- Leads a camera's cable past the top of a cradle post, so that it can't catch as the camera tilts.
- Post: aluminium tube, 16 mm diameter.
- Cable: up to 4 mm thick, running parallel to the post, 22 mm from its axis. Its 10 mm plug has to be threaded through.
- It must move up or down the post and be fixed by hand, with an M4 thumb screw that has a 10 mm thread.
- Load: a tug of 20 N on the cable.
- The cable moves in it all day, outdoors, and mustn't chafe.
- 120 a year, two for each camera head.

A cable that rubs all day wants a smooth, soft edge, so the clip is acetal. Square rims would chafe the cable even so. Both rims of the eye are therefore rounded to 2 mm, which leaves 1.5 mm of flat face outside the eye at its thinnest. At 120 a year it is milled from plate, and needs no mould.

It is a rounded block, 44 by 28 mm and 14 mm high, with two holes. The post's bore is 16.1 mm. The eye is 13 mm wide, which lets the 10 mm plug through and leaves the cable loose. About 7.5 mm of material stands between the two, and 3.5 mm outside the eye.

The thumb screw enters from the thicker side, where the wall gives its M4 thread 8 mm: plastic needs that length. A 20 N tug at 22 mm turns the clip with 0.44 N m. Tightened by hand to 0.3 N m, the screw presses with about 375 N, and friction at 8 mm radius holds roughly 0.9 N m. The corners are rounded to 7 mm so that other leads slide past.

CAD program (CadQuery, mm):

```python
"""Cable clip. Clamped round a cradle post, near its top; the camera's leads pass its eye."""

import cadquery as cq

BOND = 0.1
POST_D = 16

CLIP_H, CLIP_SCREW = 14, (0, -16, 0)
EYE_EDGE = 2  # radius of the eye's rims, where the cable rubs

clip = (
    cq.Workplane("XY")
    .box(44, 28, CLIP_H)
    .translate((10, -2, 0))
    .edges("|Z")
    .fillet(7)
    .copyWorkplane(cq.Workplane("XY", origin=(22, -1, CLIP_H / 2)))
    .hole(2 * 6.5)
    .edges(cq.selectors.RadiusNthSelector(0))
    .fillet(EYE_EDGE)  # the eye's rims are the smallest arcs so far
    .copyWorkplane(cq.Workplane("XY", origin=(0, 0, CLIP_H / 2)))
    .cskHole(POST_D + BOND, POST_D + BOND + 2 * 0.4, 90)
    .copyWorkplane(cq.Workplane("XZ", origin=CLIP_SCREW))
    .hole(4, 10)
)

result = clip
```
